Design the tray that carries the electronics in one pendulum lobe of a ball robot. Datum: steer axis, y up, heights from the tray's underside, below which an axle swings.

It joins a plate edge at y 0, whose top, at height 20, has M4 threads at (±84, −6.5) and (±150, −6.5). Round the datum the plate bulges upward with a 50 mm radius and 7 mm fillets at the bulge's foot; a gear case of the same radius stands on it.

Screw patterns at height 12: board 80 × 56 at (0, 88); computer 77 × 48 at (−52, 151); lug pairs along x, 68 apart at (112, 116), 66 at (−116, 102), 34 at (−117, 40); bridge feet at (±143, 80), (±73, 18).

Covers close on the rim at height 20: 214 mm radius, x ±178, corners rounded by 40 mm, M4 at (±51, 197), with tongues 7 mm deep, arcs of 55 mm radius, 33° either side of the top. Cables pass at (51, 161) and (16, 163); their clip needs M4 from below at (30, 138).

Two yearly.

Eighteen small bosses, a curved rim and two cable windows in a thin shell, twice a year: that is work for sintered nylon, which needs neither tool nor supports.

The floor and rim are 3 mm thick, and the rim rises 20 mm to meet the covers. A wall also runs round the plate's bulge under the gear case, 1 mm clear of it. Four tabs, 4 mm thick, reach over the plate to its M4 threads, and from each a 3 mm rib runs 68 mm up the floor, because that edge alone holds the tray until the covers are on. The tabs' holes are 5 mm, which leaves an M4 screw 0.5 mm each way: sintered nylon can stray by 0.3%, or 0.45 mm at x ±150, and a 4.5 mm hole would leave only 0.25 mm.

The bosses are 8 mm across and end at height 12. Their 2.3 mm pilots, for 2.9 mm tapping screws, stop at the floor, so no tip reaches the axle's side. The M4 screws of covers and clip get 5 mm holes for melted-in inserts, in 13 mm bosses.

The windows are 24 × 38 and 15 × 28 mm, with edges rounded by 1.2 mm so that cables don't chafe. Notches in the rim take the covers' tongues with 0.3 mm play.

CAD program (CadQuery, mm):

```python
"""Control tray. Heights are measured from the ball's centre, 43 mm below the tray's underside."""

import cadquery as cq

SLOT_HALF = 43
PLATE_T = 20
PLATE_TOP = SLOT_HALF + PLATE_T
CASE_R = 50
STEER_RANGE = (-55, 90)  # degrees that the axle swings below the tray, seen from the pendulum; 90 is reached only when the pendulum is folded to go into the ball
REACH = 254
NOSE_R = 214
COVER_BLEND_R = 40
EDGE_R = 12
PLATE_HALF_W = 178
POCKET_R = 7
WEDGE_ANGLE = sum(STEER_RANGE) / 2
HARNESS_R, HARNESS_WINDOW, WINDOW_CORNER_R, CABLE_EDGE_R = 169, (24, 38), 7.5, 1.2
CLIP_REACH = 17
TRAY_CLIP_R, TRAY_CLIP_LAG, RISER_R, RISER_WINDOW = 140, 12, 164, (15, 28)
TRAY_T, TRAY_LIP_T, TRAY_LIP_W, TRAY_LIP_Y, TRAY_SCREWS_X, SEAM = 3, 4, 16, -13, (84, 150), 0.3
TRAY_FLOOR, TRAY_BOSS_TOP, TRAY_RIB_L = SLOT_HALF + TRAY_T, 55, 68
SCALLOP_ANGLE, SCALLOP_R, SCALLOP_DEPTH = 33, 55, 7
COVER_BOSS_D = 13
NOSE_SCREW = (51, 197)
ARCH_Y = 80
ARCH_SCREW_X = 143
REAR_POST = (61, 18)
REAR_SCREW_X = 73
EAR = 10
BOARD_AT = (0, 88)
BOARD_HOLES = (80, 56)
COMPUTER_AT = (-52, 151)
COMPUTER_HOLES = (77, 48)
ROUTER, ROUTER_AT = (58, 58, 24), (112, 116)
RADIO_SWITCH, RADIO_SWITCH_AT = (56, 34, 24), (-116, 102)
BAROMETER, BAROMETER_AT = (24, 20, 14), (-117, 40)
TRAY_HOLE_D = 5  # for M4, with room for the print to stray by 0.45 mm at the outer tabs
TAPPING_PILOT = 2.3
INSERT_D = 5
INSERT_L = 8


def grid(across, along, centre=(0, 0)):
    return [(centre[0] + sx * across / 2, centre[1] + sy * along / 2) for sx in (1, -1) for sy in (1, -1)]


def ears(size, centre):
    return [(centre[0] + s * (size[0] + EAR) / 2, centre[1]) for s in (1, -1)]


def level(z):
    return cq.Workplane("XY", origin=(0, 0, z))


def wedge(side):
    """Turns y to the middle of the wedge that the axle never sweeps, where cables can cross; side is 1 on this tray and -1 on the other lobe's."""
    return cq.Location((0, 0, 0), (0, 0, 1), -side * WEDGE_ANGLE)


def riser(side):
    """The line along which a drive motor's cables come from their loop below the tray and rise through it."""
    return wedge(side) * cq.Location((0, 0, 0), (0, 0, 1), TRAY_CLIP_LAG)


def tray_clip(side):
    return (riser(side) * cq.Location((CLIP_REACH, TRAY_CLIP_R, 0))).toTuple()[0][:2]


TRAY_SCREWS = [(s * x, TRAY_LIP_Y / 2) for s in (1, -1) for x in TRAY_SCREWS_X]
NOSE_SCREWS = [(s * NOSE_SCREW[0], NOSE_SCREW[1]) for s in (1, -1)]
BRIDGE_SCREWS = [(s * x, y) for s in (1, -1) for x, y in ((ARCH_SCREW_X, ARCH_Y), (REAR_SCREW_X, REAR_POST[1]))]
BOARD_SCREWS = grid(*BOARD_HOLES, BOARD_AT) + grid(*COMPUTER_HOLES, COMPUTER_AT)
CONTROL_UNIT_SCREWS = ears(ROUTER, ROUTER_AT) + ears(RADIO_SWITCH, RADIO_SWITCH_AT) + ears(BAROMETER, BAROMETER_AT)


def nose(inset=0.0, z=0.0):
    """The nose, rounded along its lower edge except at the straight back."""
    bounds = cq.Workplane("XY", origin=(0, inset, z)).box(
        2 * (PLATE_HALF_W - inset), REACH, PLATE_T, centered=(True, False, False)
    )
    return (
        level(z)
        .circle(NOSE_R - inset)
        .extrude(PLATE_T)
        .intersect(bounds)
        .edges("|Z")
        .edges(">Y")
        .fillet(COVER_BLEND_R - inset)
        .faces("<Z")
        .edges("not <Y")
        .fillet(EDGE_R - inset)
    )


def scallop(side, play=0.0):
    """Where a tongue of the nose cover dips into the rim of the tray."""
    return (
        cq.Workplane("XZ", origin=(0, NOSE_R, PLATE_TOP + SCALLOP_R - SCALLOP_DEPTH))
        .circle(SCALLOP_R + play)
        .extrude(10, both=True)
        .rotate((0, 0, 0), (0, 0, 1), -side * SCALLOP_ANGLE)
    )


def tray_windows(side):
    """The ways through a tray's floor, for the cables between the two lobes and for those of a drive motor."""
    harness_window, riser_window = [
        cq.Workplane(cq.Plane(place))
        .rect(*size)
        .extrude(TRAY_T)
        .edges("|Z")
        .fillet(min(WINDOW_CORNER_R, size[0] / 2 - 1))
        for place, size in (
            (wedge(side) * cq.Location((0, HARNESS_R, SLOT_HALF)), HARNESS_WINDOW),
            (riser(side) * cq.Location((0, RISER_R, SLOT_HALF)), RISER_WINDOW),
        )
    ]
    return harness_window.union(riser_window)


side = 1
bosses = BOARD_SCREWS + CONTROL_UNIT_SCREWS

outside = nose(z=SLOT_HALF)

walls = (
    level(SLOT_HALF)
    .pushPoints(NOSE_SCREWS)
    .circle(COVER_BOSS_D / 2)
    .pushPoints([(0, 0)])
    .rect(2 * (CASE_R + POCKET_R + TRAY_T + 1), 2 * (POCKET_R + TRAY_T + 1))
    .pushPoints([(x, 0) for x, _ in TRAY_SCREWS])
    .rect(TRAY_T, 2 * TRAY_RIB_L)
    .extrude(PLATE_T + 5)
)
posts = (
    level(SLOT_HALF)
    .pushPoints(BRIDGE_SCREWS + bosses)
    .circle(4)
    .pushPoints([tray_clip(side)])
    .circle(COVER_BOSS_D / 2)
    .extrude(TRAY_BOSS_TOP - SLOT_HALF)
)
inside = (
    nose(TRAY_T, TRAY_FLOOR)
    .cut(cq.Workplane("XY").cylinder(REACH, CASE_R + 1 + TRAY_T))
    .cut(walls)
    .cut(posts)
)

floor = (
    outside.cut(inside)
    .cut(tray_windows(side))
    .edges(cq.selectors.BoxSelector((5, 139, SLOT_HALF - 1), (72, 190, TRAY_FLOOR + 1)))
    .edges("not |Z")
    .fillet(CABLE_EDGE_R)  # nothing sharp where cables pass
    .cut(cq.Workplane("XY").cylinder(REACH, CASE_R + 1))
    .cut(cq.Workplane("XY").box(2 * (CASE_R + POCKET_R + 1), 2 * (POCKET_R + 1), REACH))
)

lips = (
    level(PLATE_TOP)
    .pushPoints([(x, 0) for x, _ in TRAY_SCREWS])
    .rect(TRAY_LIP_W, -2 * TRAY_LIP_Y)
    .extrude(TRAY_LIP_T)
)
floor = floor.union(lips)
for s in (1, -1):
    floor = floor.cut(scallop(s, SEAM))

floor = (
    floor.copyWorkplane(level(PLATE_TOP + TRAY_LIP_T))
    .pushPoints(TRAY_SCREWS)
    .hole(TRAY_HOLE_D)
    .copyWorkplane(level(PLATE_TOP))
    .pushPoints(NOSE_SCREWS)
    .hole(INSERT_D, INSERT_L + 2)
    .copyWorkplane(level(SLOT_HALF))
    .pushPoints([tray_clip(side)])
    .circle(INSERT_D / 2)
    .cutBlind(INSERT_L + 2)
    .copyWorkplane(level(TRAY_BOSS_TOP))
    .pushPoints(BRIDGE_SCREWS + bosses)
    .hole(TAPPING_PILOT, 9)
)

result = floor
```
